Under the base plate of a sputter coater's vacuum chamber, one body joins the chamber to its pump, gauge and vacuum switch, with 0.02 mbar inside and air outside. The plate has a 16 mm pumping hole and four M4 threads on a 42 mm circle, 45° off the pump tube, and the body's top must pass a 54 mm opening in the cabinet roof. Measured down from the plate, the pump tube (20 mm outside, 16 mm inside) leaves sideways at 67.5 mm, the gauge's 16 mm spigot with a 10 mm way lies opposite at 32 mm, and the switch's 12 mm spigot with a 6 mm way points 90° clockwise from the pump tube, seen from above, at 42 mm; all three are stainless, end 11 mm from the upright axis and stay joined for good, and 200 bodies are needed a year.

Three side connections and a flange could be built up from tube, but each extra joint may leak. I turn flange and barrel from one 304L bar, so only the three connections are welded, and the low carbon suits that.

The 18 mm bore is a little wider than the pumping hole and stops 6 mm short of the end. Each connection sits in a socket that ends 2 mm outside the bore. The barrel is 32 mm across, so the pump tube's socket is 5 mm deep at its crown and still about 1.5 mm at its sides.

A 52 mm flange passes the roof with 1 mm all round. On the 42 mm circle, 7 mm screw heads clear the barrel by 1.5 mm. The face groove is 1.9 mm deep and squeezes a 22 x 2.5 O-ring by 24%. Its inner wall is 22 mm across, because the outside air pushes the ring inwards.

The model, in CadQuery:

```python
"""Manifold body."""

import cadquery as cq

HEIGHT = 170
FOOT_H = 12
TOP_Z = FOOT_H + HEIGHT
CHAMBER_AT = (37, -59)
MANIFOLD_CIRCLE = 42
PUMP_AT = (CHAMBER_AT[0], 114.5)
PIPE_D = 20
PIPE_BORE = 16
MANIFOLD_D, MANIFOLD_BORE, MANIFOLD_L, MANIFOLD_FLOOR, MANIFOLD_FLANGE_D, MANIFOLD_FLANGE_T = 32, 18, 85, 6, 52, 5
MANIFOLD_GROOVE, PORT_ROOT, GAUGE_Z, SWITCH_Z = (22, 28.6, 1.9), 11, 150, 140
GAUGE_SPIGOT_D = 16
SWITCH_SPIGOT_D = 12
GAUGE_WAY, SWITCH_WAY, PORT_PLAY = 10, 6, 0.1
PORTS = {"pump": (PUMP_AT[1] - TOP_Z, (0, -1, 0), PIPE_D, PIPE_BORE), "gauge": (GAUGE_Z - TOP_Z, (0, 1, 0), GAUGE_SPIGOT_D, GAUGE_WAY),
         "switch": (SWITCH_Z - TOP_Z, (-1, 0, 0), SWITCH_SPIGOT_D, SWITCH_WAY)}
CLEAR = {2.5: 2.9, 3: 3.4, 4: 4.5, 5: 5.5}
EDGE = 0.5

inner, outer, deep = MANIFOLD_GROOVE
flange = cq.Workplane("XY").circle(MANIFOLD_FLANGE_D / 2).extrude(-MANIFOLD_FLANGE_T).faces(">Z").edges().chamfer(EDGE)
barrel = cq.Workplane("XY").circle(MANIFOLD_D / 2).extrude(-MANIFOLD_L).faces("<Z").edges().chamfer(EDGE)
groove = cq.Workplane("XY").circle(outer / 2).circle(inner / 2).extrude(-deep)

body = (
    flange.union(barrel)
    .cut(groove)
    .faces(">Z").workplane(origin=(0, 0, 0))
    .hole(MANIFOLD_BORE, MANIFOLD_L - MANIFOLD_FLOOR)
    .faces(">Z").workplane(origin=(0, 0, 0))
    .polarArray(MANIFOLD_CIRCLE / 2, 45, 360, 4)
    .hole(CLEAR[4], MANIFOLD_FLANGE_T)
)

for z, way, seat, hole in PORTS.values():
    port = cq.Workplane(cq.Plane(origin=(0, 0, z), normal=way))
    body = body.cut(port.circle(hole / 2).extrude(MANIFOLD_D))
    body = body.cut(port.workplane(offset=PORT_ROOT).circle((seat + PORT_PLAY) / 2).extrude(MANIFOLD_D - PORT_ROOT))

result = body
```
